The fixed shaft of a conveyor's drum motor lies in an open fork at each end, and this part closes the fork. It must keep the shaft down and stop the two prongs from spreading when the shaft's flats twist between them, with up to 2,840 N m at motor breakdown. The belt pulls the drum sideways with 50 kN, so the flats also press one prong of each fork outward with 25 kN. Heights count from the shaft's axis. The shaft's top is at 30 mm. Each prong has a flat seat at 27 mm with an M6 thread 15 mm deep, the two 68 mm apart, and inside it a ridge that rises to 29.8 mm. The ridges' outer faces are 58 mm apart. The fork is 88 mm wide and 48 mm thick. M6 x 25 bolts with 1.6 mm washers are used. It works outdoors in dust and water jets. Each motor has two, so 1,200 are made a year.

Two M6 bolts in clearance holes cannot hold the prongs together, because the plate would slip under their heads. The plate does it by shape: a recess 58.05 mm wide and 3 mm deep drops over both ridges with 0.05 mm of play, and its end faces hold them from outside.

The recess is deeper than the ridges are high, by 0.2 mm. So the plate bears on the seats under its bolts, and its underside lies at 30 mm, level with the shaft's top.

It is 8 mm thick over the shaft and 11 mm at the ends. A 25 mm bolt then has 25 - 1.6 - 11 = 12.4 mm in the thread. Length and width match the fork, 88 x 48 mm, and the top edges have 1 mm chamfers.

42CrMo4 flat bar is sold at 30 HRC, so the plate is milled and drilled in its final strength, with no hardening to warp the recess. How the spreading force divides between prongs and plate is to be tested.

CAD program (FreeCAD, mm):

```python
"""Keeper plate. z = 0 is the underside of its two ends, on the prongs' seats, 27 mm above the shaft's axis; x runs along the shaft."""

import FreeCAD as App
import Part
from FreeCAD import Vector

SLIP = 0.05
CLEAR = {5: 5.5, 6: 6.6, 8: 9, 10: 11}  # ISO 273 medium
BRACKET_T = 48
BRACKET_W = 88
KEEPER_T = 8
KEEPER_EDGE = 1
KEEPER_SPAN = 68
REGISTER_W, REGISTER_H = 58, 3  # the keeper steps down over a ridge on each prong, and ties the two against the shaft's torque

height = REGISTER_H + KEEPER_T
plate = Part.makeBox(BRACKET_T, BRACKET_W, height, Vector(-BRACKET_T / 2, -BRACKET_W / 2, 0))
top_edges = [e for e in plate.Edges if e.CenterOfMass.z > height - 0.01]
plate = plate.makeChamfer(KEEPER_EDGE, top_edges)

holes = [
    Part.makeCylinder(CLEAR[6] / 2, height + 2, Vector(0, y, -1))
    for y in (-KEEPER_SPAN / 2, KEEPER_SPAN / 2)
]
register_w = REGISTER_W + SLIP
register = Part.makeBox(
    BRACKET_T + 2, register_w, REGISTER_H + 1, Vector(-BRACKET_T / 2 - 1, -register_w / 2, -1)
)
plate = plate.cut(holes + [register])

result = plate
Part.show(result)
```
